Forty joints in each walking toy need a pin that is fixed in one wooden piece while another turns on it. At 80,000 a year it has to cost next to nothing and weigh little.

- Fixed side: a 3.25 mm square hole in board 2.8 to 3.2 mm thick. Nothing may stand out at the back, where other pieces pass.
- Turning side: board of the same thickness with a 5.8 mm round hole. It must stay on and turn freely, at 45 turns a minute at most.
- Load across the pin: at least 48 N at the worst joint, when a leg is blocked and the motor stalls.
- Children fit it by hand from the front.
- If something in the leg has to break, it should be this pin, and it must be possible to drive the remains out from behind.

A pin cut flat from 3 mm MDF comes off the laser with the other wooden pieces and weighs about 0.1 g.

The tenon is 3.1 x 3 mm, glued in the square hole. It is 2.8 mm long, so it stays inside the thinnest board, and its tip is tapered to find the hole. A wider neck, 4.5 mm, forms a shoulder that stops the pin at the right depth. The neck is 3.4 mm long and leaves 0.4 mm of end play on 3 mm board. It is 5.4 mm across its corners, so it turns in the 5.8 mm hole. The domed head is 7 mm wide and keeps the link on.

With the link against the head, 48 N acts 1.9 mm from the shoulder: 48 x 1.9 / 4.65 mm³ = 20 MPa. MDF breaks at about 23, and a pin from thin board has no margin left. As the joint turns, the load can also come across the tenon's corners, with 34 N square to each pair of sides: 34 x 1.9 / 4.65 + 34 x 1.9 / 4.8 = 27 MPa. That way even a pin from 3 mm board breaks at about 40 N, so a blocked leg can break its pin before the motor stalls: as drawn, in MDF, the pin misses the 48 N. The pins and the other pieces of the leg must be cut from 3 mm high-density fibreboard (HDF) that breaks at 35 MPa or more. Even a pin from 2.8 mm board then holds, at 34 x 1.9 / 4.05 + 34 x 1.9 / 4.48 = 30 MPa, and the other pieces gain as much strength as the pin. The pin is thus the piece that gives way, and a spare is glued in.

CAD program (CadQuery, mm):

```python
"""Joint pin."""

import cadquery as cq

BOARD = 3  # the thinnest stock MDF
BOARD_TOL = 0.2  # MDF to 6 mm is sold this much over or under its thickness (EN 622-1)
FIT = 0.15  # a slot or square hole is this much over the cut width of the tab that is glued in it
BOARD_FIT = BOARD_TOL + 0.05  # and this much over the board's thickness
SLOT = BOARD + BOARD_FIT
LEAD_IN = 0.5
TENON_W = SLOT - FIT
TENON_L = BOARD - BOARD_TOL  # never stands out of a link's back
END_PLAY = 0.4  # of a link on its pin: it can tilt 3 degrees, and turns freely in the thickest board
NECK_W = 4.5
NECK_L = BOARD + END_PLAY
HEAD_W = 7
HEAD_H = 3
HEAD_EDGE = 1.6


def board(outline, thickness=BOARD):
    """A piece cut from the board."""
    return outline.extrude(thickness / 2, both=True)


tenon = TENON_L

outline = (
    cq.Workplane("XY")
    .moveTo(NECK_L + HEAD_EDGE, HEAD_W / 2)
    .lineTo(NECK_L, HEAD_W / 2)
    .lineTo(NECK_L, NECK_W / 2)
    .lineTo(0, NECK_W / 2)
    .lineTo(0, TENON_W / 2)
    .lineTo(LEAD_IN - tenon, TENON_W / 2)
    .lineTo(-tenon, (TENON_W - LEAD_IN) / 2)
    .lineTo(-tenon, -(TENON_W - LEAD_IN) / 2)
    .lineTo(LEAD_IN - tenon, -TENON_W / 2)
    .lineTo(0, -TENON_W / 2)
    .lineTo(0, -NECK_W / 2)
    .lineTo(NECK_L, -NECK_W / 2)
    .lineTo(NECK_L, -HEAD_W / 2)
    .lineTo(NECK_L + HEAD_EDGE, -HEAD_W / 2)
    .threePointArc((NECK_L + HEAD_H, 0), (NECK_L + HEAD_EDGE, HEAD_W / 2))
    .close()
)

result = board(outline)
```
